Under a 4.2 kg vacuum dock, this base closes the shell's underside and carries four stick-on feet, 10 mm across and 3 mm high, at (47.5, ±150) and (−70.5, ±150), measured in millimetres from the dock's middle with x forward. The shell's flat bottom, 4.5 mm above the floor, is 334 mm wide and 165 mm deep on the centre line, with its front hollowed to 952 mm radius; it has sockets 6.7 mm across and 9 mm deep at (−52.5, ±18), (−7.5, ±140) and (59.5, ±48) for 2.9 mm screws from above (all but the first pair are 1.8 mm longer than wide), a moulding mark at the datum, less than 8 mm across, that may stand slightly proud, and screws to be reached from below at (47.5, ±122) and (−56.5, ±122). It stands on floors that are mopped; 60,000 a year.

With only 4.5 mm under the shell, the base is a flat plate, 3 mm thick, from 1.5 to 4.5 mm above the floor. Moulded ABS is stiff enough for 41 N on four feet, and water doesn't harm it.

Its edge follows the shell's, set back by 0.8 mm, so a small mismatch between the two never shows as a step.

Six bosses, 6 mm across and 9 mm high, rise into the sockets. They give the screws their length of thread, which a 3 mm plate couldn't. The feet lie in recesses 1.5 mm deep that keep them from being pushed off sideways, and stand out by 1.5 mm.

Four holes of 14 mm let a screwdriver through to the shell's own screws, so the dock opens with the base in place. In the middle a round relief, 8 mm across and 0.7 mm deep, clears the moulding mark, and the plate lies flat.

The model, in CadQuery:

```python
"""Plinth. The origin lies on the floor, 247.5 mm in front of the dock's middle; X points forward and Z up."""

from math import radians, tan
import cadquery as cq

DRAFT = 0.6
SLOPE = tan(radians(DRAFT))
BOSS = 6
PILOT = 2.3
GATE_RELIEF = (8, 0.7)  # across and deep, in the face that a sprue's vestige lies against
DOCK_BACK, DOCK_FRONT, DOCK_WIDTH, FRONT_R, BACK_R = -343, -152, 338, 45, 25
HOLLOW_X, HOLLOW_R = -174.5, 950  # the lower front is hollowed round the robot
PLINTH_Z = 1.5
TUB_Z = 4.5
SEAM_Z = 179
DOCK_X = (DOCK_BACK + DOCK_FRONT) / 2
DOCK_TOWERS, FEET = [(-200, 122), (-304, 122)], [(-200, 150), (-318, 150)]
PLINTH_SCREWS = [(-300, 18), (-255, 140), (-188, 48)]
BOSS_HEIGHT = 9


def both(*points):
    """Each point, and its mirror image on the right side."""
    return [(x, side * y) for x, y in points for side in (1, -1)]


def discs(diameter, start, end, *points):
    """Straight round bodies from start to end."""
    return (
        cq.Workplane("XY", origin=(0, 0, start))
        .pushPoints(points)
        .circle(diameter / 2)
        .extrude(end - start)
    )


def tub_inset(z):
    return (SEAM_Z - z) * SLOPE


inset = tub_inset(TUB_Z) + 0.8

plinth = (
    cq.Workplane("XY", origin=(0, 0, PLINTH_Z))
    .center(DOCK_X, 0)
    .rect(DOCK_FRONT - DOCK_BACK - 2 * inset, DOCK_WIDTH - 2 * inset)
    .extrude(TUB_Z - PLINTH_Z)
    .cut(discs(2 * (HOLLOW_R + inset), PLINTH_Z - 1, TUB_Z + 1, (HOLLOW_X + HOLLOW_R, 0)))
)
plinth = plinth.edges("|Z").edges(">X").fillet(FRONT_R - inset)
plinth = plinth.edges("|Z").edges("<X").fillet(BACK_R - inset)

# Screw bosses, cored from the tip down to the wall that they stand on.
bosses = (
    cq.Workplane("XY", origin=(0, 0, TUB_Z))
    .pushPoints(both(*PLINTH_SCREWS))
    .circle((BOSS + SLOPE * BOSS_HEIGHT) / 2)
    .extrude(BOSS_HEIGHT, taper=DRAFT)
)
plinth = plinth.union(bosses)
plinth = plinth.cut(discs(PILOT, TUB_Z, TUB_Z + BOSS_HEIGHT, *both(*PLINTH_SCREWS)))

plinth = plinth.cut(discs(14, PLINTH_Z, TUB_Z, *both(*DOCK_TOWERS)))
plinth = plinth.cut(discs(10.6, PLINTH_Z, 3, *both(*FEET)))
plinth = plinth.cut(discs(GATE_RELIEF[0], TUB_Z - GATE_RELIEF[1], TUB_Z, (DOCK_X, 0)))  # clears the lower shell's sprue

result = plinth
```
